Needed: the lower half of the block that joins a toy robot's three legs, 60,000 a year.

All sizes start where the leg axes cross, with y backward and z up. One leg points straight back, the others 30° forward of left and right. Every leg ends in a 16 mm square flange, 10.5 to 13.2 mm out, then a 15 mm stem, then a 20 mm ball from 24 mm out. Its motor's two leads come in through a 7.6 mm bore along its axis and rise through the upper half. The upper half lies on yours at z 0. It has threaded bosses of 5.5 mm with spigots, 5 mm wide and 1.2 mm long, at x ±21.2, y 12.3 and at x 0, y −19.3, for 2.6 x 8 mm screws.

When a child leans on the robot, the legs pry: their inner ends press down on your half with 267 N at the rear and 97 N at each front leg. Below z −11.8, the pelvis's apron, 26 mm wide, leaves you room only behind y −8.6. The underside is in view.

The legs try to push this half off, so the screws decide. Together they hold 461 N, and by their positions the two rear ones take about 170 N each. I set their heads 3 mm from the seam, so that 5 mm of thread remain in the upper half: 170/(π × 2.6 × 5) = 4 MPa in shear.

It is an ABS moulding with 1.7 mm walls, 11.5 mm deep, and 12.4 mm at the sleeves round the balls, which stand beside the apron. A keel down the middle deepens it to 20.5 mm and stiffens the floor between the legs. The keel's front wall is 3 mm thick, since it joins the seats of both front legs, and stands at y −8.3, clear of the apron.

Seats with 0.1 mm of play take flange, stem and ball, and 1.3 mm ribs stand round each flange. The screw heads sink into wells of 5.3 mm. Everything is drawn downward, so the mould opens straight.

CAD program (CadQuery, mm):

```python
"""Hip lower."""

import math
import cadquery as cq


def slope(degrees):
    return math.tan(math.radians(degrees))


def polar(radius, degrees, x=0.0, y=0.0):
    return x + radius * math.cos(math.radians(degrees)), y + radius * math.sin(math.radians(degrees))


WALL = 1.7
DRAFT = 1.2
SHUT_OFF = 3.2
LOFT_SECTIONS = 20
RIB = 1.3
ROOT = 0.5  # radius at the roots of the ribs round the flanges; the keel's end walls meet its sides inside in a radius of half the wall
PLAY = 0.1  # between mouldings that locate each other
SCREW_CLEAR = 2.9
SCREW_WELL = 5.3
BOSS_D, WELL_BOSS_D, SPIGOT_D, SPIGOT_HIGH, SCREW_SEAT = 5.5, 7.6, 5, 1.2, 3
LEG_ANGLES = {"left": -30, "rear": 90, "right": 210}
HIP_KEY, HIP_KEY_HALF, HIP_STEM_R, HIP_BORE_R = (10.5, 13.2), 8, 7.5, 3.8  # square flange and stem inside the hip block
HIP_BALL_R = 10
HIP_BLOCK = ((0, -24), (13, -24), (14.9, -24.2), (28.4, -0.8), (31, 7, 3), (23.5, 22, 3), (14, 25), (0, 25))
HIP_LOWER_DEEP = 11.5
HIP_LEDGE = ((25.5, 2.5), (30.5, 0.5), (32.8, 7, 2), (25, 23.6, 2), (16, 26.3), (15, 22))
HIP_SLEEVE = ((12.4, 17), (12.4, 28.4), (11.7, 29.8))
HIP_KEEL = ((-8.3, 11.6, 20.5, 4), (2, 12, 19.3, 3.6), (12, 11.5, 16.5, 3.2), (21, 10, 13.5, 3))
HIP_KEEL_ROOM = ((-7, *HIP_KEEL[0][1:]), *HIP_KEEL[1:])  # its front wall is thick where it joins the seats of both front legs
HIP_SCREWS = ((*polar(24.5, 30), 25), (*polar(24.5, 150), 155), (0, -19.3, 270))  # from below


def arch(y, x0, crest, x1, high, n0, n1, lean, shear):
    """A section from x0 over its crest to x1. n0, n1: how full each side is (2 an ellipse, 5 nearly square)."""
    fine = []
    for k in range(401):
        t = k * math.pi / 400
        n, half = (n1, x1 - crest) if k < 200 else (n0, x0 - crest)
        z = high * math.sin(t) ** (2 / n) if 0 < k < 400 else 0
        x = crest + (half - math.copysign(min(lean * z, 0.6 * abs(half)), half)) * abs(math.cos(t)) ** (2 / n)
        fine.append(cq.Vector(x, y + shear * z, z))
    run = [0.0]
    for a, b in zip(fine, fine[1:]):
        run.append(run[-1] + (b - a).Length)
    points = [fine[0]]
    for k in range(1, 14):
        s = run[-1] * k / 14
        i = sum(r <= s for r in run) - 1
        points.append(fine[i] + (fine[i + 1] - fine[i]) * ((s - run[i]) / (run[i + 1] - run[i])))
    points.append(fine[-1])
    ways = [cq.Vector(-lean, way * shear, way).normalized() * (run[-1] / 14) for way in (1, -1)]
    return cq.Edge.makeSpline(points, tangents=ways, parameters=[float(k) for k in range(15)], scale=False)


def even(rows, count):
    """Rows at even steps, on curves that pass through the given ones and never overshoot them."""
    steps = [math.hypot(b[0] - a[0], max(abs(v - u) for u, v in zip(a[1:5], b[1:5]))) for a, b in zip(rows, rows[1:])]
    rates = [[(v - u) / h for u, v in zip(a, b)] for a, b, h in zip(rows, rows[1:], steps)]
    slopes = [rates[0], *([2 * p * q / (p + q) if p * q > 0 else 0 for p, q in zip(a, b)] for a, b in zip(rates, rates[1:])), rates[-1]]
    out = []
    for i in range(count):
        s, k = i * sum(steps) / (count - 1), 0
        while k < len(steps) - 1 and s > steps[k]:
            s, k = s - steps[k], k + 1
        t, h = s / steps[k], steps[k]
        out.append([(1 + 2 * t) * (1 - t) ** 2 * a + t * (1 - t) ** 2 * h * p + t * t * (3 - 2 * t) * b + t * t * (t - 1) * h * q
                    for a, b, p, q in zip(rows[k], rows[k + 1], slopes[k], slopes[k + 1])])
    return out


def row_at(rows, y):
    k = min(max(sum(r[0] <= y for r in rows), 1), len(rows) - 1)
    return [a + (b - a) * (y - rows[k - 1][0]) / (rows[k][0] - rows[k - 1][0]) for a, b in zip(rows[k - 1], rows[k])]


def body(rows, w=0.0):
    """A smooth solid along Y through centred rows (y, half width, height, n)."""
    rows = even([(y, -half, 0, half, high, n, n) for y, half, high, n in rows], 60)
    if w:
        moved = []
        for k, r in enumerate(rows):
            a, b = rows[max(k - 3, 0)], rows[min(k + 3, 59)]
            step = [w * min(math.hypot(1, (b[i] - a[i]) / (b[0] - a[0])), 3.5) for i in (1, 3, 4)]
            x0, x1 = min(r[1] + step[0], r[2] - 0.8), max(r[3] - step[1], r[2] + 0.8)
            moved.append([r[0], x0, r[2], x1, max(r[4] - step[2], 0.8), *r[5:]])
        y0, y1 = rows[0][0] + w, rows[-1][0] - w
        rows = [row_at(moved, y0), *(r for r in moved if y0 + 0.1 < r[0] < y1 - 0.1), row_at(moved, y1)]
    rows, arches = even(rows, LOFT_SECTIONS), []
    for k, r in enumerate(rows):
        a, b = rows[max(k - 1, 0)], rows[min(k + 1, len(rows) - 1)]
        steep = min(math.hypot(1, max(abs(b[1] - a[1]), abs(b[3] - a[3])) / (b[0] - a[0])), 4)
        arches.append(arch(*r, slope(2 * DRAFT) * steep, slope(DRAFT) * (1 - 2 * k / (len(rows) - 1)) ** 3))
    sections = [cq.Wire.assembleEdges([a]) for a in arches]
    skin = cq.Workplane(obj=cq.Solid.makeLoft(sections)).faces("%BSPLINE").val()
    edges = sorted(skin.Edges(), key=lambda e: e.positionAt(0.5).z)
    rails, ends = edges[:2], edges[2:4]
    chords = [cq.Edge.makeLine(e.startPoint(), e.endPoint()) for e in ends]
    outlines = [[*rails, *chords], *([e, c] for e, c in zip(ends, chords))]
    flats = [cq.Face.makeFromWires(cq.Wire.assembleEdges(outline), []) for outline in outlines]
    return cq.Solid.makeSolid(cq.Shell.makeShell([skin, *flats]))


def inset(outline, w):
    """A polygon moved inward by w, corners mitred."""
    turn = math.copysign(1, sum(a[0] * b[1] - b[0] * a[1] for a, b in zip(outline, [*outline[1:], outline[0]])))
    moved = []
    for k, p in enumerate(outline):
        here = cq.Vector(p[0], p[1])
        a = (here - cq.Vector(*outline[k - 1][:2])).normalized()
        b = (cq.Vector(*outline[(k + 1) % len(outline)][:2]) - here).normalized()
        bend = a.cross(b).z
        if abs(bend) > 0.3:
            shift = (b - a) * (turn * w / bend)
        else:
            shift = cq.Vector(-a.y - b.y, a.x + b.x) * (turn * w / (1 + a.dot(b)))
        moved.append((p[0] + shift.x, p[1] + shift.y, *(max(c - turn * w * bend / (1 + a.dot(b)), 0.3) for c in p[2:])))
    return moved


def rim(outline, z):
    """A closed wire through an outline's corners at a height. A third number rounds its corner by that much along each side."""
    corners, marks = [cq.Vector(p[0], p[1], z) for p in outline], []
    for k, (p, c) in enumerate(zip(outline, corners)):
        sides = [q - c for q in (corners[k - 1], corners[(k + 1) % len(corners)])]
        marks.append([c + s.normalized() * min(p[2], *(0.49 * t.Length for t in sides)) for s in sides] if len(p) > 2 else [c, c])
    edges = []
    for k, (a, b) in enumerate(marks):
        if len(outline[k]) > 2:
            edges.append(cq.Edge.makeTangentArc(a, corners[k] - a, b))
        edges.append(cq.Edge.makeLine(b, marks[(k + 1) % len(marks)][0]))
    return cq.Wire.assembleEdges(edges)


def slab(outline, z0, z1, w=0.0, draft=DRAFT, bevel=0.0):
    """The outline raised from z0 to z1 less w. It narrows upward by draft (a pocket, with draft below 0, widens), and its top edge may be bevelled."""
    top = z1 - w
    levels = [(z0, 0), (top - bevel, 0), (top, bevel)] if bevel else [(z0, 0), (top, 0)]
    return cq.Solid.makeLoft([rim(inset(outline, w + more + (z - z0) * slope(draft)), z) for z, more in levels], True)


def pocket(outline, floor, top=60.0):
    """What the cavity's steel takes out down to floor."""
    return slab(outline, floor, top, draft=-DRAFT / 2)


def shut_off(core, reach):
    """A core that passes through a side wall, cut off in a leaning face that meets the parting plane at a reach along X."""
    face = cq.Plane(origin=(reach, 0, 0), xDir=(0, 1, 0), normal=(1, 0, slope(SHUT_OFF)))
    return core.cut(cq.Workplane(face).rect(100, 100).extrude(50).val())


def both(half):
    """An outline that is symmetric about x = 0, from its right half."""
    return [*half, *((-p[0], *p[1:]) for p in reversed(half) if p[0])]


def oblong(x0, y0, x1, y1):
    return [(x0, y0), (x1, y0), (x1, y1), (x0, y1)]


def stroke(start, end, heading, width):
    """The outline of a line of that width from start to end."""
    return [polar(width / 2, heading + side, *p) for p, side in ((start, -90), (end, -90), (end, 90), (start, 90))]


def turned(profile, x, y):
    """An upright solid of revolution from (radius, height) points; it is closed along its axis."""
    plane = cq.Plane(origin=(x, y, 0), xDir=(*polar(1, 200), 0), normal=(*polar(1, 110), 0))
    points = [(0, profile[0][1]), *profile, (0, profile[-1][1])]
    return cq.Workplane(plane).polyline(points).close().revolve(360, (0, 0), (0, 1)).val()


def upper(solid):
    return solid.cut(cq.Solid.makeBox(200, 200, 100, cq.Vector(-100, -100, -100)))


def barrel(profile, w=0.0):
    """Half of a round body along X whose axis lies in the parting plane, from (radius, length) points. Its end faces are slightly coned, for draft."""
    (r0, s0), (r1, s1) = profile[0], profile[-1]
    section = inset([(-9, s0 - (r0 + 9) * slope(DRAFT)), *profile, (-9, s1 + (r1 + 9) * slope(DRAFT))], w)[1:-1]
    tips = [(0.6, s + way * (r - 0.6) * slope(DRAFT)) for (r, s), way in ((section[0], -1), (section[-1], 1))]
    points = [(0, tips[0][1]), tips[0], *section, tips[1], (0, tips[1][1])]
    return upper(cq.Workplane("XZ").polyline([(s, -r) for r, s in points]).close().revolve(360, (0, 0), (1, 0)).val())


def rooted(solid, *features):
    """A room less ribs, with their roots rounded above the parting plane, so that its rim stays sharp."""
    joined = cq.Compound.makeCompound(solid.cut(*features).Solids())
    old = [edge for shape in (solid, *features) for edge in shape.Edges()]
    new = cq.Compound.makeCompound(joined.Edges()).cut(*old).Edges()
    return joined.fillet(ROOT, [edge for edge in new if edge.positionAt(0.5).z > PLAY])


def well(x, y, d, floor, top=60.0):
    """What a core pin of the cavity takes out down to floor; cut from the room, it is a boss."""
    return turned([(d / 2, floor), (d / 2 + (top - floor) * slope(DRAFT / 2), top)], x, y)


def hole(x, y, d, z0, z1):
    """A short, straight hole or seat."""
    return turned([(d / 2, z0), (d / 2, z1)], x, y)


def height(solid, x, y):
    """How high a solid stands over a point of the parting plane."""
    line = cq.Edge.makeLine(cq.Vector(x, y, -5), cq.Vector(x, y, 60))
    return max((v.Z for v in line.intersect(solid).Vertices()), default=0)


def screwed(skin, room, heads):
    """A half shell's skin and room with its screw bosses: deep wells at heads.
    A third number is the heading of a wall close by: the boss is tied to it, and the well is drawn out toward it, which takes off its feather edge."""
    wells, bosses, bores, ties = [], [], [], []
    for x, y, heading in heads:
        wells.append(turned([(SCREW_CLEAR / 2, 1), (SCREW_CLEAR / 2, SCREW_SEAT), (SCREW_WELL / 2, SCREW_SEAT),
                             (SCREW_WELL / 2 + 60 * slope(DRAFT / 2), SCREW_SEAT + 60)], x, y))
        floor = max(height(skin, *polar(WELL_BOSS_D / 2, heading, x, y)) - 0.2, SCREW_SEAT + 0.5)
        wells.append(well(*polar(1.4, heading, x, y), SCREW_WELL - 0.3, floor))
        bosses.append(well(x, y, WELL_BOSS_D, -1))
        bores.append(hole(x, y, SPIGOT_D + 2 * PLAY, 0, SPIGOT_HIGH))
        ties.append(pocket(stroke((x, y), polar(7.5, heading, x, y), heading, BOSS_D - 0.7), -1))
    return skin.cut(*wells), room.cut(*bosses, *ties).fuse(*bores)


def at_hips(*solids):
    return [solid.moved(cq.Location(cq.Vector(0, 0, 0), cq.Vector(0, 0, 1), angle)) for angle in LEG_ANGLES.values() for solid in solids]


def hip_form(high, w):
    return slab(both(HIP_BLOCK[1:-1]), 0, high, w, bevel=2.5).fuse(*at_hips(barrel(HIP_SLEEVE, w))).clean()


def hip_seats(room):
    """Walls round each leg's square flange, and seats for its stem and ball."""
    x0, x1, half = HIP_KEY[0] - PLAY, HIP_KEY[1] + PLAY, HIP_KEY_HALF + PLAY
    frame = pocket(oblong(x0 - RIB, -half - RIB, x1 + RIB, half + RIB), -1).cut(slab(oblong(x0, -half, x1, half), -2, 30, draft=DRAFT / 2))
    seats = (barrel(((HIP_BORE_R, 6), (HIP_BORE_R, x0 + 1))),
             barrel(((HIP_STEM_R + PLAY, x1 - 1), (HIP_STEM_R + PLAY, x1 + 3))),
             shut_off(barrel(((HIP_BALL_R + PLAY, 23), (HIP_BALL_R + PLAY, 33))), 32))
    return rooted(room, *at_hips(frame)).fuse(*at_hips(*seats))


def hip_lower():
    ledge = slab(HIP_LEDGE, 0, 2.5, bevel=1)
    skin = hip_form(HIP_LOWER_DEEP, 0).fuse(body(HIP_KEEL)).fuse(ledge, ledge.mirror("YZ"))
    keel_room = cq.Workplane(obj=body(HIP_KEEL_ROOM, WALL)).faces("<Y or >Y").edges("not <Z").fillet(WALL / 2).val()
    room = hip_form(HIP_LOWER_DEEP, WALL).fuse(keel_room)
    return screwed(skin, hip_seats(room), HIP_SCREWS)


skin, room = hip_lower()

result = cq.Workplane(obj=skin).cut(cq.Workplane(obj=room)).mirror("XY")
```
